- Holds one fixed wheel under a corner of an 88 kg floor machine.
- Datum: the wheel's axle.
- Wheel: 50 mm diameter, 26 mm wide at the tread, 29 mm over the hub, turning on a 6 mm riveted axle.
- Frame: the flat steel underside lies 37 mm above the axle. The fork is fixed to it and must stay within the frame's outline, which ends 24.5 mm from the wheel's middle along the axle and 31 mm from the axle in the rolling direction.
- Load: on an uneven floor two wheels carry everything, with 100 N of meat in the tray, so 480 N each.
- Washed daily; bits of meat and bone lie on the floor.
- 4,000 a year, four per machine.

One strip of 2.5 mm S235 folded into a U does the job, and it welds to a steel frame. It is laser cut, tumbled to take off the burrs, and folded with a 2.5 mm inside radius.

The cheeks stand 30 mm apart, 0.5 mm clear of the hub on each side. The crown leaves 9.5 mm above the tread, so small scraps can pass.

The top is 35 x 54 mm, which gives long weld edges inside the frame's outline. Below a short shoulder, the cheeks taper to a 9 mm radius round the axle, so 16 mm of wheel shows below them.

The 6.2 mm holes clear the axle. At 480 N, the pressure in them is 480 / (2 x 6 x 2.5) = 16 MPa, which is low.

CAD program (FreeCAD, mm):

```python
"""Fork."""

from math import acos, atan2, cos, hypot, sin
import FreeCAD as App
import Part
from FreeCAD import Vector

BASE_Z = 62
WHEEL_D = 50
AXLE = 6
FORK_W, FORK_L, FORK_T, FORK_NOSE, FORK_SHOULDER = 35, 54, 2.5, 9, 10
FORK_DROP = BASE_Z - WHEEL_D / 2


def fork_cheek():
    """The outline of a fork's cheek, about the axle."""
    knee = (FORK_L / 2, FORK_DROP - FORK_SHOULDER)
    angle = atan2(knee[1], knee[0]) - acos(FORK_NOSE / hypot(*knee))
    touch = (FORK_NOSE * cos(angle), FORK_NOSE * sin(angle))
    sides = Part.makePolygon(
        [
            Vector(0, -touch[0], touch[1]),
            Vector(0, -knee[0], knee[1]),
            Vector(0, -FORK_L / 2, FORK_DROP),
            Vector(0, FORK_L / 2, FORK_DROP),
            Vector(0, *knee),
            Vector(0, *touch),
        ]
    )
    nose = Part.Arc(
        Vector(0, *touch),
        Vector(0, 0, -FORK_NOSE),
        Vector(0, -touch[0], touch[1]),
    )
    return Part.Face(Part.Wire(sides.Edges + [nose.toShape()]))


def long_edges(shape, z):
    """The edges along Y at height z."""
    return [
        e
        for e in shape.Edges
        if all(abs(v.Z - z) < 1e-6 for v in e.Vertexes)
        and abs(e.Vertexes[0].X - e.Vertexes[-1].X) < 1e-6
    ]


# the space between the cheeks, open at the bottom and at both ends
channel = Part.makeBox(
    FORK_W - 2 * FORK_T,
    2 * FORK_L,
    FORK_DROP - FORK_T + 2 * FORK_NOSE,
    Vector(-FORK_W / 2 + FORK_T, -FORK_L, -2 * FORK_NOSE),
)
channel = channel.makeFillet(FORK_T, long_edges(channel, FORK_DROP - FORK_T))

axle_hole = Part.makeCylinder(
    AXLE / 2 + 0.1, FORK_W + 2, Vector(-FORK_W / 2 - 1, 0, 0), Vector(1, 0, 0)
)

fork = fork_cheek()
fork.translate(Vector(-FORK_W / 2, 0, 0))
fork = fork.extrude(Vector(FORK_W, 0, 0))
fork = fork.makeFillet(2 * FORK_T, long_edges(fork, FORK_DROP))
fork = fork.cut(channel).cut(axle_hole)

result = fork
Part.show(result)
```
